- Pivot for one arm of a pool robot's swinging handle; 40,000 a year.
- Datum: inner face of the deck's wall, outward positive; mm.
- Deck: wall 5.4 thick at the bore, bore 14.5 to 14.7. Inside, a rib stands on each side of the bore, 23.8 apart. The pin must turn in it and be kept from pulling out.
- Arm: starts at 5.9, with a socket 14.2 across and 11.5 deep. A centre boss, 6.4 across and flush with its mouth, takes a 2.9 × 9.5 screw. A rib 1.8 wide crosses the socket from 1 deep. Pin and arm must turn together.
- It is fitted from inside the deck.
- Load: 135 N across the pin when the robot is lifted full, 270 N if one arm takes it all.
- Swing 54°, in chlorinated water, without grease.

Acetal slides on the deck's plastic without grease and does not rust, and at this number it is moulded, with a core pin from each end.

The shank is 14 mm across and slightly tapered. In the 5.4 mm wall even the full 270 N gives only 270 / (14 × 5.4) = 3.6 MPa. A 22 mm flange stays inside the deck, so the pin cannot be drawn out with the arm.

The pin reaches 8 mm into the arm. A slot across its end, 2.1 mm wide, fits over the arm's rib, so the arm turns the pin and the screw is never worked loose.

Both ends are hollow, 9.4 mm across, with a 2.5 mm web between them. The outer hollow fits over the arm's boss. The inner one sinks the screw's head, and the web is what the screw clamps.

CAD program (CadQuery, mm):

```python
"""Handle pin. Its shank is keyed in the arm, and turns in the deck.

z = 0 is the flange's outer face, 0.5 inside the inner face of the deck's wall; z points outward.
ARM_Y and HANDLE_PIN_Y count from the robot's middle.
"""

from math import radians, tan
import cadquery as cq

WALL = 2.5
FIT_DRAFT = 0.6
SMALL_CLEAR = 3.3
ARM_Y = 162
HANDLE_PIN_D, HANDLE_PIN_Y, HANDLE_PIN_FLANGE = 14, 155.6, 22

seat, r = ARM_Y - HANDLE_PIN_Y, HANDLE_PIN_D / 2
top = seat + 8
slope = tan(radians(FIT_DRAFT))

# Half section: flange, drafted shank, and a drafted bore from each end with the screw hole between
pin = (
    cq.Workplane("XZ")
    .polyline([
        (4.7, -2.8),
        (HANDLE_PIN_FLANGE / 2, -2.8),
        (HANDLE_PIN_FLANGE / 2, 0),
        (r + 0.05, 0),
        (r + 0.05 - top * slope, top),
        (4.7, top),
        (4.7 - 8 * slope, seat),
        (SMALL_CLEAR / 2, seat),
        (SMALL_CLEAR / 2, seat - WALL),
        (4.7 - (seat - WALL + 2.8) * slope, seat - WALL),
    ])
    .close()
    .revolve(360, (0, 0), (0, 1))
)

# Key slot across the shank's end
slot = (
    cq.Workplane("XY", origin=(0, 0, top))
    .rect(2 * r + 2, 2.1)
    .extrude(-7.3, taper=FIT_DRAFT)
)

result = pin.cut(slot)
```
